For a small rotary drive, 10,000 a year: the nut under an adjustable stop. It slides along an arc slot while loose, and holds the stop when its screw is tightened from above.

Datum: the drive's axis and the underside of the slotted web.
- Slot: R5.4, 2.7 mm wide, 90° long. The web reaches inward to R2.3.
- The web is the floor of a round recess, Ø15.2.
- Screw: M2.5 at R5.4, reaching 2.1 mm below the web, pulling 1,580 N.
- Below, a circlip out to R4.1 lies 2.2 mm from the web; the shaft is Ø4.
- A second such nut comes as near as 90° round the axis.
- It can't be reached with a tool, so it must not turn with the screw.
- Greasy, indoors, reset a few times in its life.

One flat outline of constant thickness can be pressed and sintered to shape, leaving only the screw's hole to drill and tap. The nut is 2 mm thick, 0.2 mm short of the circlip, and nearly all of the screw's reach is in thread.

It spans the slot from R3.1 to R7.5, so it rests on ledges of 0.95 and 0.75 mm. Half the pull, 790 N, acts about 1 mm from where the thread pulls on that side. Beside the hole the section is (4.6 − 2.5) × 2²/6 = 1.4 mm³, so bending comes to roughly 550 MPa. Plain sintered steel would be doubtful there, so I have it quenched and tempered to 32 HRC, its pores sealed with resin so that they soak up no plating solution, then zinc plated.

The outer end is an arc that follows the recess wall with 0.1 mm of play. When the screw turns, a corner meets the wall and the nut stays put, yet it still slides round the full 90°.

The part in OpenSCAD (millimetres):

```openscad
// Slot nut. z is the drive's axis, and x points outward through the screw.
//
// z = 0 is the nut's underside; its top, at z = 2, bears on the underside of the web.

$fn = 96;

M2_5 = 2.5;
NUT_ROOM_D = 15.2;
STOP_CORNER = 0.3;
NUT_W = 4.6;  // quenched and tempered, since it bridges the slot under the screw's pull
NUT_T = 2;
NUT_PLAY = 0.1;
CLAMP_R = 5.4;

eps = 0.01;

// The outer end runs along the wall of the plate's recess, which keeps the nut from turning.
module nut_outline() {
    offset(r = STOP_CORNER) offset(delta = -STOP_CORNER)
        intersection() {
            translate([CLAMP_R - NUT_W / 2, -NUT_W / 2])
                square([NUT_ROOM_D, NUT_W]);
            circle(r = NUT_ROOM_D / 2 - NUT_PLAY);
        }
}

module nut() {
    difference() {
        linear_extrude(height = NUT_T)
            nut_outline();
        translate([CLAMP_R, 0, -eps])
            cylinder(h = NUT_T + 2 * eps, d = M2_5);
    }
}

nut();
```
